- Bracket under a mower's cover that carries the collision sensor: a rocking post, its return spring and a microswitch.
- Datum: the upright post's axis and the cover's underside; x forward, z up, mm.
- Cover: bosses for 3.5 mm screws at y ±26, ending at z −11.
- Post: 4.5 round, down to z −33.5, on cross trunnions 4.3 thick and 24 long at z −2.35. It must drop in from above. At rest it stands upright; a knock swings its foot forward by up to 17 degrees.
- Spring: 5 outside, along x at z −16, from the post's front to x 16.
- Switch: body top at z −28, 2.2 mm screws from below at x −10, y 1.15 and 10.65.
- Forces of a few newtons, but the switch point must not drift.
- Dry. 20,000 a year.

Post, spring and switch all have to keep their places relative to each other, so one stiff moulding carries the three and can be assembled on the bench. Glass-filled nylon holds its shape under the spring's steady push.

A 3 mm plate lies at z −28, with the switch screwed against its underside. Two ribs rise from it to the cover, with open slots for the trunnions. The cover closes the slots once the bracket is up, so the post needs no clip.

The post passes through a slot in the plate, 15 mm long. Its rear end is the rest stop, close above the switch, so the switch sees little of any other error. The slot's length lets the foot swing forward.

Ahead of it a small wall with two cheeks and a floor cradles the spring. Two hollow columns reach up to the cover's bosses, and their screws go in from below. Everything draws straight.

The model, in CadQuery:

```python
"""Post seat, in the whole mower's coordinates: the post's axis stands at x 242, and the cover's underside lies at z 157."""

import math
import cadquery as cq


def tan(degrees):
    return math.tan(math.radians(degrees))


def polar(r, degrees, about=(0, 0)):
    return about[0] + r * math.cos(math.radians(degrees)), about[1] + r * math.sin(math.radians(degrees))


def both(half):
    """The points of a left half, and their mirror images on the right."""
    return list(half) + [(x, -y) for x, y in half[::-1] if y]


WALL = 3  # mouldings in general
DRAFT = 1
POST_X, PLATFORM_Z = 242, 160
ROCKER_Z = 154.65
ROCKER_T = 4.5
TRUNNION = (4.5, 24)
POST_SEAT_Z, POST_SEAT_SCREWS, RETURN_Z, RETURN_WALL = 129, both([(POST_X, 26)]), 141, 258
SWITCH_PITCH, SWITCH_HINGE, LEVER, LEVER_SLOPE = 9.5, (-8.6, 7.6), (16, 0.3, 3.6), 12.5
LEVER_PRESSED, LEVER_TOUCH = 12.5, 14.5  # degrees in when held: 7.75 from the holes, where the switch works at 8.8 +-0.8; where a post meets it


def peg(points, d, z0, z1, draft=0.6):
    """Round bosses or holes, d across at z0, that narrow toward z1 by their draft."""
    return cq.Workplane("XY", origin=(0, 0, z0)).pushPoints(points).circle(d / 2).extrude(z1 - z0, taper=draft)


def pilot(at, screw, z0, z1):
    """The cored hole for a thread-forming screw that enters at z0, with its lead-in."""
    r = round(0.39 * screw, 2)
    return (
        cq.Workplane("XZ", origin=(at[0], at[1], 0))
        .polyline([(0, z0 - 1), (r + 0.4, z0 - 1), (r + 0.4, z0), (r, z0 + 0.4), (r - (z1 - z0) * tan(0.6), z1), (0, z1)])
        .close()
        .revolve(360, (0, 0, 0), (0, 1, 0))
    )


def rib(points, length, width, z0, z1):
    """Ribs centred on the points, length by width at their root z0."""
    return cq.Workplane("XY", origin=(0, 0, z0)).pushPoints(points).rect(length, width).extrude(z1 - z0, taper=0.6)


top, roof = POST_SEAT_Z + WALL, PLATFORM_Z - WALL

corners = both([(POST_X + 20, 10), (POST_X + 8, 22), (POST_X + 8, 34), (POST_X - 8, 34), (POST_X - 15, 17)])
seat = (
    cq.Workplane("XY", origin=(0, 0, POST_SEAT_Z))
    .placeSketch(cq.Sketch().polygon(corners + corners[:1]).vertices().fillet(2))
    .extrude(WALL, taper=DRAFT)
)

seat = (
    seat.union(peg(POST_SEAT_SCREWS, 13, top - 1, roof - 11, 1))
    .cut(peg(POST_SEAT_SCREWS, 8.2, POST_SEAT_Z - 1, roof - 11 - WALL, 1))
    .cut(peg(POST_SEAT_SCREWS, 3.8, top, roof, 0))
)

seat = seat.union(rib([(POST_X, -9.6), (POST_X, 9.6)], 12, 3.5, top - 1, roof))
trunnion = (
    cq.Workplane("XY", origin=(POST_X, 0, ROCKER_Z + 5 - TRUNNION[0] / 2))
    .box(TRUNNION[0], 26, 10)
    .edges("|Y")
    .fillet(TRUNNION[0] / 2 - 0.01)
)
seat = seat.cut(trunnion)

# the rocking post rests on this slot's rear end
slot = (
    cq.Workplane("XY", origin=(POST_X - ROCKER_T / 2 + 7.4, 0, top + 1))
    .workplane(invert=True)
    .placeSketch(cq.Sketch().rect(15, ROCKER_T + 0.6).vertices().fillet(1))
    .extrude(WALL + 2, taper=DRAFT)
)
seat = seat.cut(slot)

seat = (
    seat.union(rib([(RETURN_WALL + 1.3, 0)], 2.8, 10.8, top - 1, RETURN_Z + 4))
    .union(rib([(RETURN_WALL - 1, 3.9), (RETURN_WALL - 1, -3.9)], 4, 2.4, top - 1, RETURN_Z + 3))
    .union(rib([(RETURN_WALL - 1, 0)], 4, 6, top - 1, RETURN_Z - 2.55))
)

# the bump switch faces +x, with its lever against the rocking post
touch_x, touch_y = polar(LEVER_TOUCH, LEVER_SLOPE - LEVER_PRESSED, SWITCH_HINGE)
switch_x = POST_X - touch_y - LEVER[1] / 2 - ROCKER_T / 2 - 0.02
screws = [(switch_x, touch_x - s * SWITCH_PITCH / 2) for s in (1, -1)]
seat = seat.union(peg(screws, 5.2, top - 1, top + 4.5))
for at in screws:
    seat = seat.cut(pilot(at, 2.2, POST_SEAT_Z, top + 5))

result = seat
```
